Please design the top plate of a wood stove, 2,000 a year. It closes the firebox, carries the flue collar and serves as a hob: 500 N of pots anywhere, at 350 °C.

Datum: middle of the body's front face, y to the rear.
- The body's walls are 5 mm thick. Outside, they measure 540 mm across and run from y = 0 to 582. The plate is welded to them from outside.
- The flue collar stands on the plate at y = 470, with a 153 mm bore and 159 mm outside. The 6 inch pipe inside it must not drop through.
- Four small brackets are welded underneath at x = ±241, y = 150 and 330.
- Side panels stand beside the walls, with their outer faces at x = ±298.6. The plate should reach past those faces.
- A rear shield limits the plate to y = 625.

The hot load sets the thickness. Taking a strip just 100 mm wide across the 530 mm between the walls, 500 N gives 500 x 530 / 4 = 66 N m and 62 MPa at 8 mm. At 5 mm it would be 159 MPa, too much for mild steel at 350 °C. So it is 8 mm S235, laser cut and left flat.

The plate is 603 mm wide and reaches 3 mm past each side panel. It is 616 mm deep and overhangs the front by 27.5 mm and the rear by 6.5 mm. The overhang lets the welder lay a fillet all round from outside.

The flue hole is 138 mm. Inside the 153 mm collar that leaves a ledge 7.5 mm wide, on which the pipe stands. The corners are rounded to 9 mm, so that nobody catches a sleeve or a hip on them.

CAD program (FreeCAD, mm):

```python
"""Top. The origin is the middle of the plate's underside, TOP_Y behind the body's front face; y points to the rear."""

import FreeCAD as App
import Part
from FreeCAD import Vector

TOP_W, TOP_D, TOP_T, TOP_Y = 603, 616, 8, 280.5
FLUE_Y, FLUE_HOLE = 470, 138


def make_plate(width, length, t, corner=0):
    plate = Part.makeBox(width, length, t, Vector(-width / 2, -length / 2, 0))
    if corner:
        upright = [e for e in plate.Edges if abs(e.tangentAt(e.FirstParameter).z) > 0.99]
        plate = plate.makeFillet(corner, upright)
    return plate


flue_hole = Part.makeCylinder(FLUE_HOLE / 2, TOP_T + 2, Vector(0, FLUE_Y - TOP_Y, -1))
top = make_plate(TOP_W, TOP_D, TOP_T, 9).cut(flue_hole)

result = top
Part.show(result)
```
